A combat robot's two front castors stand ahead of its frame. Each needs a bracket, so two are made a year.

Requirements, with distances ahead of the frame's front face:

- The frame's front bar is 25 mm high, and the bracket is welded to its face, flush below.
- The castor's round top plate, 92 mm across and 6 mm thick, bolts up from beneath with its centre at 42 mm.
- Four M5 × 30 bolts go in from above and screw into that plate, on a pattern 32 mm across by 44 mm fore and aft. They need at least 4 mm of thread.
- If the bracket is hollow, steel sleeves 12 mm across surround the bolts inside it.
- The wheel pushes up with 920 N, at worst at 57 mm.
- The bracket passes through an opening in the front cover, 60 mm wide and 30 mm high.

A length of rectangular S355 tube, 50 × 25 × 2.5, does the whole job with one saw cut at each end and four drilled holes.

Its height matches the front bar and leaves 5 mm of each bolt in the castor's plate. Its width comes from the sleeves. Two of 12 mm at 32 mm centres span 44 mm, and the tube is 45 mm wide inside. They slide in from the open front end and keep the bolts from crushing the walls.

At the weld the wheel's load bends the tube with 920 × 0.057 = 52 N·m. With its rounded corners the section's modulus is about 2,720 mm³, so the stress is 19 MPa, which leaves plenty for landings and collisions. The castor's plate reaches 46 − 42 = 4 mm back under the front bar, so the seam on the underside is ground flush before the castor is bolted on.

The bracket is 78 mm long, which puts 14 mm of metal beyond the centres of the front bolts. The holes are 5.5 mm and go through both walls.

The part in CadQuery (millimetres):

```python
"""Castor bracket. Its rear end, on the front bar's face, is at y = 0, and forward is -y; z = 0 is at half its height."""

import cadquery as cq

TUBE, WIDE_TUBE, TUBE_WALL, TUBE_R = 25, 50, 2.5, 3
CLEARANCE = {3: 3.4, 4: 4.5, 5: 5.5, 6: 6.6, 8: 9, 10: 11, 12: 13}
CASTOR_Y = -42
BRACKET_LENGTH = 78
CASTOR_BOLT_D, CASTOR_BOLTS = 5, (32, 44)

bore = (
    cq.Workplane("XZ")
    .rect(WIDE_TUBE - 2 * TUBE_WALL, TUBE - 2 * TUBE_WALL)
    .extrude(BRACKET_LENGTH)
    .edges("|Y")
    .fillet(TUBE_R - TUBE_WALL)
)

bracket = (
    cq.Workplane("XZ")
    .rect(WIDE_TUBE, TUBE)
    .extrude(BRACKET_LENGTH)
    .edges("|Y")
    .fillet(TUBE_R)
    .cut(bore)
    .faces(">Z")
    .workplane(origin=(0, CASTOR_Y, 0))
    .rect(*CASTOR_BOLTS, forConstruction=True)
    .vertices()
    .hole(CLEARANCE[CASTOR_BOLT_D])
)

result = bracket
```
